A hand valve for high-purity gases, oxygen among them, shuts when its stem pushes a thin metal foil onto this ring with about 700 N. The ring lies in a groove of the steel body: from the groove's floor, a 6 mm post inside and a 9.5 mm wall outside both rise 1.7 mm, and the wall's top 0.6 mm can be pressed inward by 0.25 mm. In the shut position the foil is bent to a 60 mm crown whose lowest point is 2.05 mm above the floor, and the stem can go 0.08 mm further as the ring settles; it must seal 20.7 bar from −10 to 71 °C, in a quantity of 1,200 a year.

The ring has to give under the foil and be safe in oxygen, so it is PCTFE, turned from rod.

Its height follows from the foil. The 60 mm crown meets the ring's inner edge at a radius of 3.2 mm, where it stands 3.2² / 120 = 0.085 mm above its lowest point. Adding 0.05 mm of squeeze gives 2.05 + 0.085 + 0.05 = 2.185 mm. The squeeze is about 2% of the height, and the stem's last 0.08 mm makes up for settling.

The top stands 0.49 mm above post and wall. Even at the end of the stem's travel the foil's lowest point is 1.97 mm up, clear of the 1.7 mm post.

The outside is parallel for 1.1 mm and then tapers from 9.5 to 8.6 mm. The groove's wall is crimped over this taper and holds the ring down. Chamfers of 0.2 mm keep the foot's edges out of the groove's corners.

The part in FreeCAD (millimetres):

```python
"""Valve seat."""

import FreeCAD as App
import Part
from FreeCAD import Vector

LIP_Z = 21
GROOVE_Z = 19
CRIMP_Z = 20.1
VALVE_SEAT, VALVE_SEAT_BORE, VALVE_SEAT_TOP, VALVE_SEAT_EDGE = 9.5, 6, 8.6, 0.2
STROKE, VALVE_SQUEEZE = 0.55, 0.05  # 7.6 mm2 open over the seat; the seat ends the stroke, squeezed 2%
DOME = 0.6
CROWN = 60
VALVE_SEAT_Z = LIP_Z + DOME - STROKE + (VALVE_SEAT_BORE / 2 + VALVE_SEAT_EDGE) ** 2 / (2 * CROWN) + VALVE_SQUEEZE

foot, high = CRIMP_Z - GROOVE_Z, VALVE_SEAT_Z - GROOVE_Z
profile = [
    (VALVE_SEAT_BORE / 2 + VALVE_SEAT_EDGE, 0),
    (VALVE_SEAT_BORE / 2, VALVE_SEAT_EDGE),
    (VALVE_SEAT_BORE / 2, high - VALVE_SEAT_EDGE),
    (VALVE_SEAT_BORE / 2 + VALVE_SEAT_EDGE, high),
    (VALVE_SEAT_TOP / 2, high),
    (VALVE_SEAT / 2, foot),
    (VALVE_SEAT / 2, VALVE_SEAT_EDGE),
    (VALVE_SEAT / 2 - VALVE_SEAT_EDGE, 0),
]
points = [Vector(r, 0, z) for r, z in profile]
face = Part.Face(Part.makePolygon(points + points[:1]))
seat = face.revolve(Vector(0, 0, 0), Vector(0, 0, 1), 360)

result = seat
Part.show(result)
```
